Case of a potted 150 W braking resistor. Heights are from the mounting face, lengths from the centre of the screw pattern.

- Fixing: two M4 screws with 9 mm washers, 170 mm pitch. M4 earth screws on a 164 x 20 mm rectangle.
- The screws must earth the case, even on a painted heat sink.
- Contents: a ceramic stack 147.4 mm long that needs 0.6 mm of end play, and spacers 39.2 mm wide with 2.5 mm top corners. The roof's inside is 11.4 mm up.
- One end passes a lead bush: nose 15.7 x 6.7 mm, centred 5.5 mm up, with a 32 x 8.4 mm flange inside.
- A 0.8 mm base plate, 148.5 x 40.7 mm, closes the open side flush. Its raised long edges are 0.5 mm up at their underside. The case must hold it.
- Load: 80 N along the case from two leads.
- Room: 210 x 50 x 15 mm.
- 50,000 a year.

The case needs closed ends, feet and good conduction at 50,000 a year, so I draw it in one piece from 1 mm soft 3003 coil.

- The pan is 150 x 42 mm outside. Corner radii of 4.5 mm in plan and 3.5 mm at the roof suit the draw.
- Ten ribs, 0.4 mm high, stiffen the flat roof.
- The ears taper from 44 to 20 mm. Open slots 5 mm wide accept scatter in the screw pitch, and 4.2 mm holes take the earth screws.
- Anodising insulates, so both faces of the ears stay bare.
- The window is 16 x 7 mm. Its lower edge is 2 mm up, just clear of the 1.8 mm radius inside the foot, so it is pierced in flat wall but for its top 0.1 mm.
- That same radius is the seat for the base plate's edges. Once the plate is in, a chisel pushes four lugs a side under them, each 5 mm long. They stay above the mounting face.

The part in build123d (millimetres):

```python
"""Shell. Drawn pan with two ears, bare on both faces: the fixing screws earth it, and a ring lug goes on top, under a screw's head."""

from functools import cache
from build123d import *

SHEET = 1
LENGTH, WIDTH = 182, 44
EAR_ROOT, EAR_TIP, EAR_R = 76, 20, 1
PAN_LENGTH, PAN_WIDTH, PAN_HEIGHT = 150, 42, 12.4
CORNER_R, SHOULDER_R, FOOT_R = 4.5, 3.5, 0.8
RIBS, RIB_PITCH, RIB_RUN, RIB_HEIGHT, RIB_R = 10, 3.8, 132, 0.4, 2.6
SCREW_PITCH, SLOT = 170, 5  # open slots for M4 screws (ISO 7045) with washers
HOLE, HOLE_PITCH = 4.2, (164, 20)  # for an M4 earth screw, through a lug on top of the ear into the sink
WINDOW, WINDOW_R = (16, 7), 1.5
AXIS = 5.5
ROOF = PAN_HEIGHT - SHEET
WALL = SHEET - PAN_LENGTH / 2  # inside of the end wall with the window
PLATE = 0.8
PLATE_FLAT = 38.3
LIP, LIP_ANGLE = 1.2, 25  # its long edges turn up and seat on the flare of the rim
STAKES, STAKE_PITCH, STAKE_WIDTH = 4, 40, 5  # along each side
STAKE, LUG = 0.5, 0.3  # depth of a notch and reach of its lug, and the lug's thickness
LIP_ROOT = Location((PLATE_FLAT / 2, PLATE / 2), LIP_ANGLE)  # in the section
LIP_TIP = LIP_ROOT * Pos(LIP)


@cache
def pan_form(depth):
    """All that lies under the drawn sheet's outside (depth 0) or inside (depth SHEET), before trimming."""
    flange, radius = SHEET - depth, RIB_R - depth
    with BuildPart() as rib:
        with BuildSketch():
            SlotCenterToCenter(RIB_RUN, 2 * radius)
            split(bisect_by=Plane.XZ)
        revolve(axis=Axis.X)
        split(bisect_by=Plane.XY.offset(radius / 2))
    with BuildPart() as form:
        with BuildSketch(Plane.XY.offset(flange)):
            Rectangle(LENGTH + 4 * PAN_HEIGHT, WIDTH + 4 * PAN_HEIGHT)
        extrude(amount=-PAN_HEIGHT)
        with BuildSketch(Plane.XY.offset(flange)):
            RectangleRounded(PAN_LENGTH - 2 * depth, PAN_WIDTH - 2 * depth, CORNER_R - depth)
        extrude(amount=ROOF)
        fillet(form.faces().filter_by(Plane.XY).sort_by(Axis.Z)[1].inner_wires()[0].edges(), FOOT_R + depth)
        fillet(form.edges().group_by(Axis.Z)[-1], SHOULDER_R - depth)
        with Locations((0, 0, PAN_HEIGHT + RIB_HEIGHT - RIB_R)), GridLocations(0, RIB_PITCH, 1, RIBS):
            add(rib.part)
    return form.part


staked = True

with BuildPart() as shell:
    add(pan_form(0))
    add(pan_form(SHEET), mode=Mode.SUBTRACT)
    with BuildSketch() as trim:
        ear = [(EAR_ROOT, -WIDTH / 2), (LENGTH / 2, -EAR_TIP / 2), (LENGTH / 2, EAR_TIP / 2), (EAR_ROOT, WIDTH / 2)]
        Polygon(*ear, *[(-x, -y) for x, y in ear], align=None)
        with GridLocations(LENGTH, 0, 2, 1):
            SlotCenterToCenter(LENGTH - SCREW_PITCH, SLOT, mode=Mode.SUBTRACT)
        corners = trim.vertices().group_by(lambda v: abs(v.X))
        fillet(corners[0] + corners[-1], EAR_R)
        with GridLocations(*HOLE_PITCH, 2, 2):
            Circle(HOLE / 2, mode=Mode.SUBTRACT)
    extrude(amount=2 * PAN_HEIGHT, both=True, mode=Mode.INTERSECT)
    with BuildSketch(Plane.YZ.offset(WALL)), Locations((0, AXIS)):
        RectangleRounded(*WINDOW, WINDOW_R)
    extrude(amount=2 * SHEET, both=True, mode=Mode.SUBTRACT)
    if staked:  # a chisel notches the rim from below and pushes a lug over the base plate's lip
        stations = [Plane.YZ.offset(p.position.X) for p in GridLocations(STAKE_PITCH, 0, STAKES, 1)]
        with BuildSketch(*stations):
            with Locations(LIP_TIP * Pos(0, -(PLATE + LUG) / 2)):
                Rectangle(2 * STAKE, LUG)
            mirror(about=Plane.YZ)
        extrude(amount=STAKE_WIDTH / 2, both=True)
        with BuildSketch(*stations), GridLocations(WIDTH - 2 * FOOT_R, 0, 2, 1):
            RegularPolygon(STAKE, 4)
        extrude(amount=STAKE_WIDTH / 2, both=True, mode=Mode.SUBTRACT)

result = shell.part
```
